Design the upper end fitting of a drone's swinging landing leg; 2,000 a year. Datum: the pivot axis, with the leg running straight down from it.

- Pivot: a 3.98 mm steel shoulder screw between two side plates 31 mm apart.
- Leg: a tube 22.0 mm outside with a 1 mm wall. Its end lies 13 mm below the pivot. A 3 mm spring pin, 26 mm long and parallel to the pivot, crosses it 19 mm below the pivot. The tube must not turn or slip, but must be replaceable.
- Link: 2.66 mm thick, in the middle plane, on a 5.96 mm pin 20.5 mm outboard and 22.5 mm below the pivot.

A landing makes 27 N m about the pivot, held by about 1,000 N in the link. The link's metal parts are sized for 2,500 N, and its seat here should match. The leg swings 61 degrees, outdoors, in dust and damp.

Pivot, cup and fork point three ways, which suits one moulding in glass-filled nylon, PA6-GF30.

The pivot boss is 30.6 mm long, 0.2 mm short of each side plate, so it guides the leg over the full width. Three ribs on each side tie it to the cup.

The cup holds 33 mm of tube in a wall of about 2.5 mm. It is moulded undersize and bored to 22.05 mm, because a drafted bore would grip at one end only. A slit and an M3 pinch screw near the mouth close it on the tube, on the side away from the fork. The cross pin stops turning.

The fork's ears are about 4.4 mm thick at the hole. At 2,500 N the pin bears with 2,500 / (2 x 4.4 x 6) = 47 MPa. The ears thin toward their tips for draft. The pivot hole is finished to 4.03 mm after moulding.

The part in build123d (millimetres):

```python
"""Leg socket. The pivot is y, the leg leaves along -z, the link's fork stands toward +x."""

from math import radians, tan
from build123d import *

DRAFT = 1
CORE_DRAFT = 0.6
LEAD_IN = 0.5
M3_HOLE = 3.4
PIN = 4
PIN_HOLE = 4.03
FITTING_WALL = 2.5
CLAMP_D, CLAMP_BORE, CLAMP_CORE, CLAMP_SLIT = 28, 22.05, 21.2, 1.5
PINCH_R, PINCH_W, PINCH_H = 17.5, 10, 10
LEG_SEAT, LEG_SOCKET_L, LEG_KEY, KEY_D, PIVOT_BOSS_R = 13, 46, 19, 3, 4.5
BASE_GAP = 31
FORK_DOWN = 22.5
FORK_OUT = 20.5
FORK_GAP = 3
FORK_W = 12
EYE_R = 5.5
LINK_HOLE = 6
UP = (Align.CENTER, Align.CENTER, Align.MIN)
CUT = Mode.SUBTRACT
Y = Vector(0, 1, 0)
Z = Vector(0, 0, 1)


def slope(length, angle=DRAFT):
    return length * tan(radians(angle))


def facing(origin, way, x_dir=None):
    """A place whose z axis points that way."""
    return Plane(origin, x_dir=x_dir, z_dir=way).location


def outline(corners, plane=Plane.XY):
    """A sketch through corners (x, y) or (x, y, corner radius)."""
    turn = sum(a[0] * b[1] - b[0] * a[1] for a, b in zip(corners, corners[1:] + corners[:1]))
    with BuildSketch(plane) as sketch:
        Polygon(*[c[:2] for c in (corners if turn > 0 else corners[::-1])], align=None)
        for x, y, radius in (c for c in corners if len(c) == 3):
            fillet(sketch.vertices().sort_by_distance((x, y, 0))[0], radius)
    return sketch.sketch


def oblong(x0, x1, y0, y1, plane=Plane.XY):
    return outline([(x0, y0), (x1, y0), (x1, y1), (x0, y1)], plane)


def half_section(*corners):
    """The (radius, z) section of a round piece."""
    return outline(list(corners), Plane.XZ)


def boss(start, way, d, length, draft=0, mode=Mode.ADD):
    """A round feature that narrows by its draft, or widens by a negative one."""
    with Locations(facing(start, way)):
        if draft:
            Cone(d / 2, d / 2 - slope(length, draft), length, align=UP, mode=mode)
        else:
            Cylinder(d / 2, length, align=UP, mode=mode)


def bore(start, way, d, length, draft=0):
    boss(start, way, d, length, draft, CUT)


def lead_in(start, way, d):
    bore(start, way, d + 2 * LEAD_IN, 2 * LEAD_IN, 45)


LEG_SOCKET_HOLES = [(0, 0, PIN_HOLE, BASE_GAP / 2), (FORK_OUT, -FORK_DOWN, LINK_HOLE, FORK_W / 2), (-PINCH_R, PINCH_H / 2 - LEG_SOCKET_L, M3_HOLE, PINCH_W / 2), (0, -LEG_KEY, KEY_D, CLAMP_D / 2)]
machined = True

r, crown = CLAMP_D / 2 - 0.5, FITTING_WALL - LEG_SEAT
pinch = PINCH_H / 2 - LEG_SOCKET_L
with BuildPart() as socket:
    revolve(half_section((0, crown + 1), (r, crown, 1.5), (r, -LEG_SOCKET_L), (0, -LEG_SOCKET_L)), Axis.Z)
    half = BASE_GAP / 2 - 0.2
    revolve(outline([(0, -half), (PIVOT_BOSS_R, 0.1 - half), (PIVOT_BOSS_R, half - 0.1), (0, half)]), Axis.Y)
    extrude(oblong(-12, 12, crown - 1, 0, Plane.YZ), 2, both=True, taper=DRAFT)
    for y in (-8.5, 0, 8.5):  # ribs from the pivot boss to the cup
        for s in (-1, 1):
            loft([oblong(y - 1.6, y + 1.6, crown - 1, 3, Plane.YZ), oblong(y - 1.4, y + 1.4, crown - 1, crown + 1.5, Plane.YZ.offset(s * 8))])
    for s in (-1, 1):
        loft([oblong(s * (FORK_GAP / 2 + inset - 0.2), s * (FORK_W / 2 - inset + 0.15), -FORK_DOWN - high, -FORK_DOWN + high, Plane.YZ.offset(x))
              for x, high, inset in ((10, 11, 0.12), (FORK_OUT + 3, EYE_R, 0.26), (FORK_OUT + EYE_R + 0.5, 2.5, 0.3))], ruled=True)
    extrude(oblong(-PINCH_W / 2 - 0.1, PINCH_W / 2 + 0.1, pinch - PINCH_H / 2 + 0.3, pinch + PINCH_H / 2, Plane.YZ.offset(-8)), 4 - PINCH_R, taper=CORE_DRAFT)
    extrude(oblong(-CLAMP_SLIT / 2 - 0.1, CLAMP_SLIT / 2 + 0.1, -LEG_SOCKET_L - 1, -FORK_DOWN, Plane.YZ.offset(-PINCH_R - 4)), 12, taper=CORE_DRAFT, mode=CUT)
    bore((0, 0, -LEG_SEAT), -Z, CLAMP_CORE, LEG_SOCKET_L - LEG_SEAT, -CORE_DRAFT)
    lead_in((0, 0, -LEG_SOCKET_L), Z, CLAMP_BORE)
    for way in (Y, -Y):
        bore((0, 0, 0), way, PIN - 0.8, half, -CORE_DRAFT)
    if machined:
        bore((0, 0, -LEG_SEAT), -Z, CLAMP_BORE, LEG_SOCKET_L)
        for x, z, d, _ in LEG_SOCKET_HOLES:
            bore((x, -BASE_GAP / 2, z), Y, d, BASE_GAP)

result = socket.part
```
